A seam welder may clamp only when its latch is screwed tight. This part, carried by the latch's rising saddle, pushes the switch that proves it. Datum: the saddle's back face, x to the rear, y from the middle, z from the saddle's underside.

- Two M5 threads in the saddle at y ±22, z 10.
- Switch plunger, 8 mm across, pointing down at x 42.5, y 115. With the latch tight its tip is at z 114, pushed up through its 3 mm stroke.
- For thick sheet the saddle ends up to 6 mm lower, and the switch must still close.
- A round shaft crosses above the saddle, its underside at z 25.
- The latch's straps pass 2.5 mm in front of the datum face, at y 35 to 52.
- A fixed plate fills the space above z 109 out to y 100, from x 32.
- 20 a year.

The plunger is beside the saddle, above it and behind it, so the part needs reach in three directions. One laser-cut piece of 4 mm S235 with a single bend gives that.

It lies flat on the saddle's back, where the straps pass in front of it. A band 20 mm high runs sideways with its top at z 17, 8 mm under the shaft. Beyond the shaft it rises to z 114 and bends rearward into a toe 20 mm wide. The toe spans y 105 to 125, so it is centred on the plunger and passes 5 mm beside the fixed plate. It ends 4 mm past the plunger's edge.

The two screw holes are upright slots with 6 mm of travel. When the saddle sits lower for thick sheet, the striker is set higher by as much. The bend's inner radius is 6 mm, one and a half times the thickness.

The model, in build123d:

```python
"""Latch striker. On the saddle's back; its toe comes up under the switch's plunger."""

from itertools import product as grid
from build123d import *

Z = Vector(0, 0, 1)
CLEAR = {3: 3.4, 4: 4.5, 5: 5.5, 6: 6.6, 8: 9, 10: 11, 12: 13.5, 16: 17.5, 20: 22, 24: 26}  # clearance holes


def pm(half, middle=0):
    return middle - half, middle + half


NOSE_X = 90
NOSE_T = 20
MANDREL_H = -54
LATCH_X = -15
SADDLE_DROP = 55
SADDLE_W = 55
LATCH_SWITCH_AT = (140, 32)
PLUNGER_AT = (-15, -25, -27)
PLUNGER_D = 8
STRIKER_T, STRIKER_W, STRIKER_BAND, STRIKER_SET, STRIKER_SCREWS = 4, 20, (-3, 17), 6, list(grid(pm(22), [10]))  # slots follow a mandrel that is lowered for thick sheet


def outline(*corners, mode=Mode.ADD):
    """A polygon in the open sketch; a third number rounds that corner."""
    face = Face(Wire.make_polygon([corner[:2] for corner in corners]))
    for u, v, *radius in corners:
        if radius:
            face = face.fillet_2d(radius[0], [face.vertices().sort_by_distance((u, v, 0))[0]])
    add(face, mode=mode)


def bent_section(t, r, *line):
    """The section of a sheet with square bends, from the corners of its middle line."""
    points = [Vector(p) for p in line]
    ways = [(b - a).normalized() for a, b in zip(points, points[1:])]
    sides = []
    for side in (1, -1):
        offsets = [Z.cross(way) * side * t / 2 for way in ways]
        corners = [tuple(points[0] + offsets[0])[:2]]
        for k, point in enumerate(points[1:-1]):
            inner = ways[k].cross(ways[k + 1]).Z * side > 0
            corners.append((*tuple(point + offsets[k] + offsets[k + 1])[:2], r if inner else r + t))
        sides.append(corners + [tuple(points[-1] + offsets[-1])[:2]])
    outline(*sides[0], *sides[1][::-1])


t, (low, high), (near, far) = STRIKER_T, STRIKER_BAND, pm(STRIKER_W / 2, LATCH_SWITCH_AT[0] + PLUNGER_AT[1])
toe, top = NOSE_X - NOSE_T + PLUNGER_AT[0] + PLUNGER_D - LATCH_X - SADDLE_W / 2, LATCH_SWITCH_AT[1] + PLUNGER_AT[2] - MANDREL_H + SADDLE_DROP
knee = top - 35
with BuildPart() as part:
    with BuildSketch(Plane.XZ.offset(-far)):
        bent_section(t, 1.5 * t, (t / 2, knee), (t / 2, top - t / 2), (toe, top - t / 2))
    extrude(amount=STRIKER_W)
    with BuildSketch(Plane.YZ):
        outline((-32, low, 3), (60, low, 20), (far, knee - 15, 20), (far, knee), (near, knee), (near, knee - 8, 8), (52, high, 8), (-32, high, 3))
        with Locations(*[(y, z - STRIKER_SET / 2) for y, z in STRIKER_SCREWS]):
            SlotCenterToCenter(STRIKER_SET, CLEAR[5], rotation=90, mode=Mode.SUBTRACT)
    extrude(amount=t)

result = part.part
```
